On each flank of a robot, a 50 mm loudspeaker sits behind the plastic cover. We want a badge over it that lets the sound out and looks like trim. Styling asks for a silver drop shape with its point aimed up and to the rear. Two to a robot, 1,600 a year, and the same part must serve both flanks.

The cover is flat there up to 46 mm above the speaker's centre; higher up it rounds inward on a 30 mm radius. From the speaker's centre, four 3.4 mm holes lie on a 42 mm radius, one of them in the direction of the point, 31° above level. M3 screws go in from outside, with nuts behind the cover. Sound comes through seven 10 mm holes within 19 mm of the centre. The front cover ends at a seam 94 mm to the rear. Passing beds will brush against it, so keep it low.

Curved trim full of small holes is a moulding, and ABS takes silver paint well. The shape is symmetrical about the line to its point, so one mould serves both flanks.

It is a 96 mm disc, 6 mm high, drawn out to a point 96 mm from the centre. Its sides have 8° of draft, and the point is 1.5 mm lower than the disc. The point's upper edge reaches 51 mm above the centre, 5 mm past the flat of the cover, so a gap of 5² / (2 × 30) = 0.4 mm shows behind it. Turning the cover's four screw holes 3° down, before the moulds are made, brings that under 0.1 mm. The inside is hollow with 2 mm walls, to avoid sink marks under the paint.

The grille is sunk 2.4 mm below the face and 70 mm across, so it isn't scuffed. It has 91 holes of 3.5 mm in five rings round a centre hole. Their area is 91 × 9.6 = 875 mm², more than the 550 mm² of the cover's seven holes. But the grille's back is only 1.6 mm off the cover, and the sound has to spread through that gap. Round the seven holes it opens 7 × 31.4 × 1.6 = 352 mm², and the grille holes straight above them add about 140 mm². That makes 490 mm², a tenth less than the cover's holes, so the badge as drawn throttles the sound slightly. Before it is made, the grille must be sunk 2 mm instead of 2.4 mm, with its floor still 2 mm thick: the gap is then 2 mm, and the way 440 + 140 = 580 mm².

Four 7 mm posts carry the screws down to the cover, so that tightening doesn't dent the face. Four arc slots lie between them.

The part in CadQuery (millimetres):

```python
"""Medallion."""

import math
import cadquery as cq

DRAFT = 1  # degrees


def tan(degrees):
    return math.tan(math.radians(degrees))


def polar(radius, degrees):
    return radius * math.cos(math.radians(degrees)), radius * math.sin(math.radians(degrees))


def peg(z, way, d, length, draft):
    """A round pin on the axis, up (1) or down (-1) from z; it narrows toward its end."""
    return cq.Solid.makeCone(d / 2, d / 2 - length * tan(draft), length, cq.Vector(0, 0, z), cq.Vector(0, 0, way))


def ring(count, radius):
    return [polar(radius, k * 360 / count) for k in range(count)]


CLEAR = {3: 3.4, 4: 4.5, 5: 5.5, 6: 6.6, 8: 9}  # clearance holes, ISO 273
MEDAL_D = 96
MEDAL_H = 6
MEDAL_TIP = 96
MEDAL_RING = 42
MEDAL_SLOT = (4, 60)  # an arc between each two screws: width, degrees


def tip_outline(inset, z):
    """The pointed side of the medal at height z, drawn in by inset."""
    r = MEDAL_D / 2
    touch = math.degrees(math.acos(r / MEDAL_TIP))
    x, y = polar(r - 1, touch)
    half = math.degrees(math.atan2(y, MEDAL_TIP + 4 - x))
    centre = MEDAL_TIP + 4 - 4 / math.sin(math.radians(half))
    nose = 4 - inset
    u, v = polar(nose, 90 - half)
    du, dv = polar(inset, 90 - half)
    return (
        cq.Workplane("XY", origin=(0, 0, z))
        .moveTo(x - du, -y + dv)
        .lineTo(centre + u, -v)
        .threePointArc((centre + nose, 0), (centre + u, v))
        .lineTo(x - du, y - dv)
        .close()
        .val()
    )


def medal_skin(inset, top):
    height = top - 1.5
    tip = cq.Solid.makeLoft([tip_outline(inset, 0), tip_outline(inset + height * tan(8), height)], True)
    return cq.Workplane(obj=peg(0, 1, MEDAL_D - 2 * inset, top, 8)).union(cq.Workplane(obj=tip))


screws = cq.Workplane("XY").pushPoints(ring(4, MEDAL_RING))
boss = peg(MEDAL_H - 1, -1, 7, MEDAL_H - 1, DRAFT)
screw_hole = peg(MEDAL_H, -1, CLEAR[3] + 0.2, MEDAL_H, DRAFT)
grille = [p for k in range(1, 6) for p in ring(6 * k, 5.8 * k)] + [(0, 0)]

medal = (
    medal_skin(0, MEDAL_H)
    .cut(medal_skin(2, MEDAL_H - 2))
    .union(screws.eachpoint(lambda loc: boss.moved(loc)))
    .union(cq.Workplane(obj=peg(MEDAL_H - 1, -1, 74, 3.4, 8)))
    .cut(cq.Workplane(obj=peg(MEDAL_H, -1, 70, 2.4, 20)))  # the sunk speaker grille
    .cut(cq.Workplane("XY").pushPoints(grille).circle(3.5 / 2).extrude(MEDAL_H - 2))
    .cut(screws.eachpoint(lambda loc: screw_hole.moved(loc)))
)

inner = MEDAL_RING - 1 - MEDAL_SLOT[0] / 2
outer = MEDAL_RING - 1 + MEDAL_SLOT[0] / 2
sweep = MEDAL_SLOT[1] / 2
slot = (
    cq.Workplane("XY", origin=(0, 0, MEDAL_H - 2))
    .moveTo(*polar(outer, -sweep))
    .threePointArc((outer, 0), polar(outer, sweep))
    .tangentArcPoint(polar(inner, sweep), relative=False)
    .threePointArc((inner, 0), polar(inner, -sweep))
    .tangentArcPoint(polar(outer, -sweep), relative=False)
    .close()
    .extrude(2)
)
for k in range(4):
    medal = medal.cut(slot.rotate((0, 0, 0), (0, 0, 1), 45 + 90 * k))

result = medal
```
